- Holds two 2 mm hub plates of a multirotor aircraft apart, together with the arm brackets at the rim.
- The plates' inner faces are 36 mm apart and parallel.
- Each plate has a 3.2 mm hole on the column's axis. An M3 x 8 screw comes through each, so 6 mm of thread enters each end.
- Worst load: the aircraft is lifted by its upper plate at 11 kg and 2 g. If the columns alone carry this, each sees 27 N of pull.
- Outdoor use, with dew and ash.
- 8,000 a year.

The length is fixed at 36 mm, and both ends must be square so that the plates stay parallel. I turn the column from 6 mm round aluminium bar, which needs only facing, drilling and tapping, and anodise it against dew.

The thread decides the diameter, not the load. Round an M3 thread, 6 mm leaves a 1.5 mm wall. That ring has 21 mm² of section, so 27 N gives about 1.3 MPa.

Each end has its own blind M3 thread, 7 mm deep, for the 6 mm of screw that enters. A thread right through would mean drilling and tapping 36 mm for no gain, while the solid middle keeps both operations short. There are no flats or shoulders: the plates locate on the end faces, and the screws do the rest.

CAD program (build123d, mm):

```python
"""Column."""

import math
from collections import namedtuple
from build123d import *

Bore = namedtuple("Bore", "at along d depth kind blind square", defaults=("drill", False, False))
PITCH = {2.5: 0.45, 3: 0.5, 4: 0.7}
TAP_RUNOUT, LEAD_IN = 1.5, 0.4
Z = Vector(0, 0, 1)


def tan(angle):
    return math.tan(math.radians(angle))


HUB_GAP = 36
COLUMN_D = 6
ON_FLOOR = (Align.CENTER, Align.CENTER, Align.MIN)


def outline(points, radius=0):
    """A polygon that faces up, with its corners rounded."""
    face = Face(Wire.make_polygon(points))
    face = face if face.normal_at().Z > 0 else Face(Wire.make_polygon(points[::-1]))
    return face.fillet_2d(radius, face.vertices()) if radius else face


def boss(at, along, d, length, draft=0, mode=Mode.ADD):
    """A cylinder, or a cone that narrows by the draft."""
    plane = Plane(at, z_dir=along)
    add(Solid.make_cone(d / 2, d / 2 - length * tan(draft), length, plane) if draft else Solid.make_cylinder(d / 2, length, plane), mode=mode)


def lead_in(hole):
    boss(hole.at, hole.along, hole.d + 2 * LEAD_IN, 2 * LEAD_IN, 45, Mode.SUBTRACT)


def bore(holes):
    for hole in holes:
        core = hole.d - PITCH[hole.d] if hole.kind == "tap" else hole.d
        floor = hole.depth + TAP_RUNOUT * (hole.kind == "tap")
        profile = [(0, 0), (hole.d / 2, 0), (hole.d / 2, hole.depth)]
        if hole.blind and hole.kind == "tap":
            profile += [(core / 2, hole.depth), (core / 2, floor)]
        profile.append((0, floor + 0.3 * core if hole.blind else hole.depth))
        add(Plane(hole.at, z_dir=hole.along) * Solid.revolve(Plane.XZ * outline(profile), 360, Axis.Z), mode=Mode.SUBTRACT)
        if hole.kind == "ream" and not hole.square:
            lead_in(hole)


def end_holes(length):
    return [Bore((0, 0, 0), Z, 3, 7, "tap", True), Bore((0, 0, length), -Z, 3, 7, "tap", True)]


with BuildPart() as part:
    Cylinder(COLUMN_D / 2, HUB_GAP, align=ON_FLOOR)
    bore(end_holes(HUB_GAP))

result = part.part
```
